- Between the stator and brake of a servo motor, loose leads lie close to a shaft that turns at up to 6,000 rpm. This part keeps them apart.
- Lengths run rearward from the stator's potted end face.
- Potting: 20.2 mm bore, 2.8 deep, to carry the part.
- Shaft: 15 across, up to 5.2. Then a square brake hub, 24 across its corners.
- Brake disc: its turning boss is 29 across and starts at 8.4.
- Fixed brake plate: front face at 10.2, bore 30.5.
- Three phase leads of a 200 V winding, 1.2 thick, pass round the outside at 1.7, with their centres 12.5 from the axis. They need a place to be tied down.
- The shaft is passed through from the front after this part is in; the hub follows from behind.
- Temperature up to 105 °C. No load but the leads and the brake's plug.
- Make 20,000 a year.

The guard is a stepped funnel that follows the turning parts at a small distance. It is moulded in PBT-GF30 V0, an insulating, flame-retardant grade, since mains-level leads rest on it. Walls are about 1 mm throughout. Outside and inside both only widen from foot to rim, so the mould needs no slides.

- **Foot:** 20.0 across and 2 long, glued into the 20.2 bore with 0.1 a side for the adhesive. Its 18 bore clears the shaft by 1.5.
- **Neck:** 22 across and 3.4 long. The phase leads are taped round it, under the overhang of the wider part.
- **Step:** its inner floor lies at 4.4, 0.8 in front of the hub.
- **Cone:** opens from 27.2 to 31.4 inside. The hub can enter from behind, and the disc's boss has about 0.7 of clearance.
- **Rim:** ends at 9.5, 0.7 short of the fixed plate, a gap too narrow for a 1.2 lead.

CAD program (build123d, mm):

```python
"""Lead guard. Sits in the potting and reaches to the brake, so that no lead can touch shaft or hub"""

from build123d import *

PLATE_AT = 109.5
SPIGOT_L = 3.5
STACK_AT = 18.9
STACK_L = 37.5
RIM_H = 5.1
STAR_AT = STACK_AT + STACK_L + RIM_H
STAR_T = 0.8
RESIN_COVER = 1
RESIN_BORE = 20.2
RESIN_AT = STAR_AT + STAR_T + RESIN_COVER
GUARD_WALL = 1
CUP_L = 23.7
STROKE, ARMATURE_T, DISC_T, LINING_T, FIXED_T = 0.2, 3.4, 1.2, 1, 2  # spacers in matched sets give a stroke of 0.20 to 0.22
DISC_BOSS_D = 29
SPACER_L = STROKE + ARMATURE_T + DISC_T + 2 * LINING_T
HUB_AT = 68.5
HUB_CORNERS = 24
CUP_AT = PLATE_AT - SPIGOT_L - CUP_L
FIXED_AT = CUP_AT - SPACER_L - FIXED_T


def turned(profile):
    """A solid of revolution from corners (r, z), or (r, z, fillet)."""
    with BuildPart() as part:
        with BuildSketch(Plane.XZ) as section:
            Polygon(*[p[:2] for p in profile], align=None)
            for r, z, radius in (p for p in profile if len(p) == 3):
                fillet(section.vertices().sort_by_distance((r, z))[0], radius)
        revolve(axis=Axis.Z)
    return part.part


def guard_outlines():
    """Outside and inside, each from the foot to the rim."""
    r, wall = RESIN_BORE / 2 - 0.1, GUARD_WALL
    floor, rim = HUB_AT - 0.8 - RESIN_AT, FIXED_AT - 0.7 - RESIN_AT
    floor_r, rim_r = HUB_CORNERS / 2 + 1.6, DISC_BOSS_D / 2 + 1.2
    return ([(r - 0.05, -2), (r, 0), (r + wall, 0), (r + wall + 0.1, floor - wall, 0.4), (floor_r + 0.6, floor - wall), (rim_r + wall, rim)],
            [(r - wall, -2), (r - wall + 0.05, wall), (r, wall, 0.4), (r + 0.1, floor), (floor_r, floor, 0.4), (rim_r, rim)])


outside, inside = guard_outlines()

result = turned(outside + inside[::-1])
```
